- Closes the front of a stepper motor, holds its front bearing and bolts it to the machine.
- Datum: the stator's end face. The mounting face lies 8 mm ahead of it.
- Machine: pilot 38.1, 1.6 high; four M4 bolts on a 47.14 square, with nuts behind the flange; flange within 57 square.
- Stator: 56.4 square with fluted corners, bore 34 H6. The bearing must run true to that bore, since the rotor's gap is 0.06. The rotor's teeth begin 2.3 behind the datum.
- Bearing 608 (22 × 7): front face 7.5 ahead of the datum, 119 N radial, pushed forward with up to 53 N. Only its outer ring may touch.
- The shaft passes through: 8 across in the bearing, 6.35 from the mounting face on.
- Coil ends stand 5.5 out of the stator, within an octagon 49.2 across flats. Their insulation stands 4.5 out, from 18.6 off the axis out to an octagon 51.4 across flats. Both octagons are parallel to the stator's sides.
- Four M3 screws with heads 5 × 2, on 50.5 × 33, clamp the motor from the front and stay below the mounting face.
- 50,000 a year.

At this volume a hollow cap is cheapest die-cast, in aluminium A380, with only the fits, faces and holes machined. The die parts at the flange's edge, and the walls have draft.

The register (33.995) and the bearing seat (22.01) are turned in one chucking, so the rotor stays centred in its 0.06 gap. The seat's floor is the rotor's axial stop. A relief 16 across and 0.4 deep keeps the inner ring off it.

The flange is 5 thick. Behind it the cap follows the stator's fluted outline, which makes room for the M4 nuts. The room for the coil ends is 6.2 deep and clears them by 0.7.

The screw heads sit in recesses 2.2 deep, open to the edge. These come close to the coil room, whose top edge is therefore rounded at 2.2, leaving about 1 mm of metal between them.

The model, in build123d:

```python
"""Front cap."""

from math import radians, tan
from build123d import *

SQUARE, LENGTH = 56.4, 54
FRONT, STACK = 8, 33.5
AXIS_H = SQUARE / 2
CORNER_D, CORNER_BLEND, FLUTE_R, FLUTE_BLEND = 66.6, 3, 4, 0.8
HOLE_SQUARE, MOUNT_D, MOUNT_SINK = 47.14, 4.5, 4.9  # for M4 bolts
PILOT_D, PILOT_H, PILOT_FACE_D, PILOT_LEAD = 38.1, 1.6, 34.5, 0.4
FLANGE_T, FLANGE_R = 5, 5
RECESS_D = 6.2
RECESS_DEPTH = 2.2
SCREW_X, SCREW_Y = 50.5, 33
SCREW_CLEAR = 3.4
POLES = 8
POLE_PITCH = 360 / POLES
BORE_D = 34
SHOE_BACK = 19
CORE_L = 13
MAGNET_T = 2.5
GLUE_LINE = 0.05
ROTOR_L = 2 * (CORE_L + GLUE_LINE) + MAGNET_T
SPACER_L = 2.8
BEARING_D = 22
BEARING_W = 7
MIDDLE = -FRONT - STACK / 2
ROTOR_MIDDLE = MIDDLE + 0.15  # from the mounting face; the rotor sits 0.15 ahead of the stator's middle
OVER_BEARINGS = ROTOR_L + 2 * (SPACER_L + BEARING_W)
FRONT_STOP = ROTOR_MIDDLE + OVER_BEARINGS / 2
SHAFT_HOLE, EDGE = 10.5, 0.4
OUTER_DRAFT, INNER_DRAFT, CAST_R, STOCK = 1, 3, 1, 0.4
CAP_FLOOR, ROOM_IN, ROOM_R = 1.8, 26.2, 2.2  # the front room's radius leaves a wall at the screw recesses
REGISTER_D, REGISTER_H = BORE_D - 0.005, 1.8  # fine-turned to IT6, it bears on three sheets
POCKET_D, RELIEF_D, RELIEF_DEPTH, LEAD_IN = BEARING_D + 0.01, 16, 0.4, 0.3  # the middle of H7
GATE_W, BAY_D = 20, 6.2
FRONT_POCKET = FRONT + FRONT_STOP
LINER_PLAY, LINER_T, LINER_L, MOULD_DRAFT = 0.03, 0.8, 16.7, 0.5  # the insulation in the stator's slots
LINER_ROOT = LINER_PLAY + LINER_T
LINER = LINER_ROOT + LINER_L * tan(radians(MOULD_DRAFT))
COIL_IN = SHOE_BACK + LINER
MOUNT_HOLES = GridLocations(HOLE_SQUARE, HOLE_SQUARE, 2, 2).locations
SCREWS = GridLocations(SCREW_X, SCREW_Y, 2, 2).locations


def level(z):
    return Plane.XY.offset(z)


def octagon(to_flat, radius=0):
    with BuildSketch(mode=Mode.PRIVATE) as shape:
        RegularPolygon(to_flat, POLES, major_radius=False, rotation=POLE_PITCH / 2)
        if radius:
            fillet(shape.vertices(), radius)
    return shape.sketch


def body_outline(inset=0):
    """The square with its corners fluted for the mounting bolts."""
    with BuildSketch(mode=Mode.PRIVATE) as outline:
        Rectangle(SQUARE - 2 * inset, SQUARE - 2 * inset)
        Circle(CORNER_D / 2 - inset, mode=Mode.INTERSECT)
        fillet(outline.vertices(), CORNER_BLEND)
        with Locations(*MOUNT_HOLES):
            Circle(FLUTE_R + inset, mode=Mode.SUBTRACT)
        fillet(outline.vertices(Select.LAST), FLUTE_BLEND)
    return outline.sketch


def cap_core(height, pocket, radius, boss=0, bays=()):
    """What the die leaves hollow in a cap: the room for the coil ends, the bearing pocket and the shaft hole."""
    hub_end = -REGISTER_H - STOCK
    with BuildPart(mode=Mode.PRIVATE) as core:
        with BuildSketch(level(hub_end)):
            add(octagon(ROOM_IN - hub_end * tan(radians(INNER_DRAFT))))
            for bay in bays:
                with Locations(bay):
                    Circle(BAY_D / 2)
            fillet(vertices(), radius + CAST_R)
            Circle(BORE_D / 2 + STOCK, mode=Mode.SUBTRACT)
        extrude(amount=height - CAP_FLOOR - hub_end, taper=INNER_DRAFT)
        fillet(core.edges().group_by(Axis.Z)[-1], radius)
        with BuildSketch(level(hub_end)):
            Circle(BEARING_D / 2 - STOCK)
        extrude(amount=pocket + REGISTER_H, taper=INNER_DRAFT)
        fillet(core.edges(Select.LAST).group_by(Axis.Z)[-1], CAST_R)
        with BuildSketch(level(pocket - STOCK)):
            Circle(SHAFT_HOLE / 2 - STOCK)
        extrude(amount=height + boss - pocket + STOCK, taper=INNER_DRAFT)
    return core.part


def cap_turning(pocket):
    """What the lathe takes from a cap's inner side: rim, register, bearing seat, relief and shaft hole."""
    register, seat = REGISTER_D / 2, POCKET_D / 2
    with BuildPart(mode=Mode.PRIVATE) as chips:
        with BuildSketch(Plane.XZ):
            Polygon((0, -LENGTH), (SQUARE, -LENGTH), (SQUARE, 0), (COIL_IN, 0),
                    (COIL_IN, RELIEF_DEPTH), (register, RELIEF_DEPTH),
                    (register, LEAD_IN - REGISTER_H), (register - LEAD_IN, -REGISTER_H),
                    (seat + LEAD_IN, -REGISTER_H), (seat, LEAD_IN - REGISTER_H), (seat, pocket),
                    (RELIEF_D / 2, pocket), (RELIEF_D / 2, pocket + RELIEF_DEPTH),
                    (SHAFT_HOLE / 2, pocket + RELIEF_DEPTH), (SHAFT_HOLE / 2, LENGTH), (0, LENGTH), align=None)
        revolve(axis=Axis.Z)
    return chips.part


def screw_recesses():
    """Open to the flange's edge."""
    with BuildPart(mode=Mode.PRIVATE) as recesses:
        with BuildSketch(level(FRONT - RECESS_DEPTH)):
            with GridLocations(SCREW_X + RECESS_D, SCREW_Y, 2, 2):
                SlotCenterToCenter(RECESS_D, RECESS_D)
        extrude(amount=FLANGE_T, taper=-INNER_DRAFT)
    return recesses.part


def front_casting():
    """The front cap as it leaves the die, which parts at the flange's edge break."""
    parting, back = FRONT - EDGE, FRONT - FLANGE_T
    with BuildPart(mode=Mode.PRIVATE) as cap:
        with BuildSketch(level(-STOCK)):
            add(body_outline(inset=0.1))
        extrude(amount=back + STOCK)
        draft(cap.faces().filter_by(Plane.XY, reverse=True), level(back), -OUTER_DRAFT)
        with BuildSketch(level(parting)) as flange:
            RectangleRounded(SQUARE, SQUARE, FLANGE_R)
        extrude(amount=back - parting, taper=OUTER_DRAFT)
        extrude(flange.sketch, amount=EDGE + STOCK, taper=45)
        with BuildSketch(level(parting)):  # land for the gate, on the +x side
            Rectangle(AXIS_H, GATE_W, align=(Align.MIN, Align.CENTER))
        extrude(amount=EDGE + STOCK)
        with BuildSketch(level(FRONT + STOCK)):  # pilot
            Circle(PILOT_D / 2 + STOCK)
        extrude(amount=PILOT_H, taper=INNER_DRAFT)
        with BuildSketch(level(-STOCK)):  # hub
            Circle(SHOE_BACK)
        extrude(amount=-REGISTER_H)
        add(cap_core(FRONT, FRONT_POCKET, ROOM_R, PILOT_H + STOCK), mode=Mode.SUBTRACT)
        add(screw_recesses(), mode=Mode.SUBTRACT)
    return cap.part


with BuildPart() as cap:
    add(front_casting())
    add(cap_turning(FRONT_POCKET), mode=Mode.SUBTRACT)
    with BuildSketch(Plane.XZ):  # NEMA 23 mounting face and pilot
        with Locations((0, FRONT)):
            Polygon((PILOT_D / 2, 0), (SQUARE, 0), (SQUARE, FRONT), (0, FRONT), (0, PILOT_H),
                    (PILOT_FACE_D / 2, PILOT_H), (PILOT_D / 2, PILOT_H - PILOT_LEAD), align=None)
    revolve(axis=Axis.Z, mode=Mode.SUBTRACT)
    with Locations(level(FRONT + PILOT_H)):
        CounterSinkHole(SHAFT_HOLE / 2, SHAFT_HOLE / 2 + LEAD_IN, counter_sink_angle=90)
    with Locations(level(FRONT)), Locations(*MOUNT_HOLES):
        CounterSinkHole(MOUNT_D / 2, MOUNT_SINK / 2, counter_sink_angle=90)
    with Locations(*SCREWS):
        Hole(SCREW_CLEAR / 2)

result = cap.part
```
